We need a lid over the electronics bay of a welding crawler, 150 a year. Measure from the housing's centreline (x) and front face (y).

The opening is x ±35, y 17 to 74. Round it, the two side covers and the housing between them form a recess, x ±52.5, y 13.5 to 80. Its ledges beyond x ±40.2 are 2 mm deep and carry the lid, with M3 threads at x ±43, y 18 and 75.5; between them it is 3.4 mm deep, for the seal. A 2 mm foam seal, out to x ±40, will be stuck underneath and squeezed to 1.4 mm. A cable gland 34 mm across stands in the right cover at x 58, y 34.

A slide hangs 26 mm above and stays in place during service: the right cover is drawn aside first, then the lid has to leave to the right. It carries no load but the seal's. Grinding dust and spatter land on it.

The ledges are 2 mm deep, so 2 mm sheet finishes flush, and the deeper middle leaves the foam its 1.4 mm. It is a flat part with round holes, so it is laser-cut from 5052-H32, tumbled and anodised against dust and spatter.

The plate is 95 mm wide and 66.1 mm long. That leaves 0.2 mm at the front and rear edges, and 5 mm at each side, so it can be lifted and slid out without jamming. It laps 12.5 mm over each side of the opening, which covers the foam and reaches the threads. Four 3.4 mm holes take the M3 screws.

The gland would foul the right edge, so that edge has a scallop of 18 mm radius about the gland's centre, 1 mm clear of it. The scallop reaches in to x 40, just where the foam ends, and still leaves about 2 mm of metal beside the nearest screw hole.

The part in OpenSCAD (millimetres):

```openscad
// Lid. Comes off with the slide in place: the right cover is drawn from under its edge and lifted, which lays open the fuses; the lid then slides out to the right, off the stepper drivers and plugs.

$fn = 96;

LID = 2;
NOTCH_DEPTHS = [13.5, 16];
// the lid laps over both covers and clears the cable gland (BOOT)
LID_X = 47.5;
LID_YS = [NOTCH_DEPTHS[0], 80];
LID_PLAY = 0.2;
LID_SCALLOP = 18;
LID_SCREWS = [for (s = [-1, 1], y = [LID_YS[0] + 4.5, LID_YS[1] - 4.5]) [s * 43, y]];  // in the covers, beside the slide, where a key reaches them
BOOT = [58, 34];
CLEARANCE = 3.4;  // M3

module rectangle(us, vs, r = 0) {
    offset(r = r)
        offset(delta = -r)
            translate([us[0], vs[0]])
                square([us[1] - us[0], vs[1] - vs[0]]);
}

module lid_plan(half) {
    rectangle([-half, half], [LID_YS[0] + LID_PLAY, LID_YS[1] - LID_PLAY], 4);
}

module lid() {
    linear_extrude(LID)
        difference() {
            lid_plan(LID_X);
            translate(BOOT)
                circle(LID_SCALLOP);
            for (p = LID_SCREWS)
                translate(p)
                    circle(d = CLEARANCE);
        }
}

lid();
```
